- Closes the lower end of a vacuum capacitor, carries its fixed electrodes and is one terminal. 2,000 a year.
- Datum: the outer terminal face, z = 0, with z rising into the vacuum.
- Terminal strap: flat ring, 50 mm inside, 70 outside; six M5 screws on a 60 mm circle reach 6 mm in.
- Shell round the plate: its rim has a 67.04 mm bore and ends at z = 16. Above that the shell is 73.1 mm inside.
- Four fixed cylinders with 0.8 mm walls, outside diameters 46, 52, 58 and 64, stand at z = 5, 8.5, 12 and 15.5.
- The opposite electrode, at up to 15 kV, comes down to z = 7 inside 43 mm diameter. Its cylinders (47.4/49, 53.4/55, 59.4/61 and 65.4/67 inside/outside) end at z = 10.5, 14, 17.5 and 21. Keep 1.5 mm clear.
- Air at 1 bar outside; 50 A rms at 13.56 MHz.

The plate must conduct, seal and locate four cylinders on one axis. Oxygen-free copper does the first two and can be brazed in vacuum. A forged blank saves bar, and turning then cuts all the seats in one chucking.

The seats are a staircase of open recesses, each 3.5 mm deep and 0.04 mm larger than its cylinder. A turning tool reaches every one, and the edges are chamfered as lead-ins. Each step also stays 2 mm below the opposite electrode.

A ledge of 70 mm, from z = 16 to 19, meets the end of the shell's rim. The ring below it is 67 mm, for a close brazed fit.

The face is recessed 2 mm inside 52.5 mm, so the strap bears on the ring alone. That leaves a 3 mm floor under the deepest seat. Air pressure stresses it to about 0.75 × 0.1 × 23² / 3² = 4.4 MPa if its edge is held.

The M5 holes are blind, drilled 9 mm deep. At the nearest seat they leave about 1.8 mm of copper before the vacuum.

The model, in OpenSCAD:

```openscad
// Bottom plate.

$fn = 96;

RING_D = 67;
RING_BORE = 52.5;
RING_PROUD = 11.5;
// ISO M5, for a strap or panel
MOUNT_D = 5;
MOUNT_CIRCLE = 60;
MOUNT_COUNT = 6;
MOUNT_CSK = 5.4;
MOUNT_PITCH = 0.8;
MOUNT_THREAD = 7.5;
MOUNT_DRILL = 9;
LEDGE_D = 70;
// the bottom plate, and the recess inside its ring
BASE_H = 19;
BASE_DEPTH = 2;
EDGE = 0.3;
BRAZE_PLAY = 0.04;  // on the diameter of brazed seats
FOLD_H = 4.5;  // the shell's rim turns back up round the ring
LEDGE_Z = RING_PROUD + FOLD_H;
PAIRS = 4;
GAP = 0.7;
WALL = 0.8;
STEP = 3.5;
CUP_D = 43;
WELL_Z = BASE_H - PAIRS * STEP;
eps = 0.01;

// Cylinders count from the inside: even ones are fixed, odd ones move.
function cylinder_bore(n) = CUP_D + 2 * GAP + 2 * n * (GAP + WALL);

// [diameter, floor z] of each seat
FIXED_SEATS = [for (i = [0 : PAIRS - 1])
    [cylinder_bore(2 * i) + 2 * WALL + BRAZE_PLAY, WELL_Z + i * STEP]];

// The blind tapped holes of a ring, going up from its face at z = 0.
module mounting_holes() {
    for (i = [0 : MOUNT_COUNT - 1])
        rotate([0, 0, i * 360 / MOUNT_COUNT])
            translate([MOUNT_CIRCLE / 2, 0, -eps]) {
                cylinder(d = MOUNT_D - MOUNT_PITCH, h = MOUNT_DRILL + eps);
                cylinder(d = MOUNT_D, h = MOUNT_THREAD + eps);
                cylinder(r1 = MOUNT_CSK / 2 + eps, r2 = 0, h = MOUNT_CSK / 2 + eps);
            }
}

// Half section: the underside, the ledge, then the seats from the top down.
module plate_profile() {
    polygon(concat(
        [
            [0, BASE_DEPTH],
            [RING_BORE / 2, BASE_DEPTH],
            [RING_BORE / 2, EDGE],
            [RING_BORE / 2 + EDGE, 0],
            [RING_D / 2 - EDGE, 0],
            [RING_D / 2, EDGE],
            [RING_D / 2, LEDGE_Z],
            [LEDGE_D / 2, LEDGE_Z],
            [LEDGE_D / 2, BASE_H - EDGE],
            [LEDGE_D / 2 - EDGE, BASE_H]
        ],
        [for (i = [PAIRS - 1 : -1 : 0])
            let (r = FIXED_SEATS[i][0] / 2, z = FIXED_SEATS[i][1])
            each [[r + EDGE, z + STEP], [r, z + STEP - EDGE], [r, z]]],
        [[0, WELL_Z]]
    ));
}

difference() {
    rotate_extrude() plate_profile();
    mounting_holes();
}
```
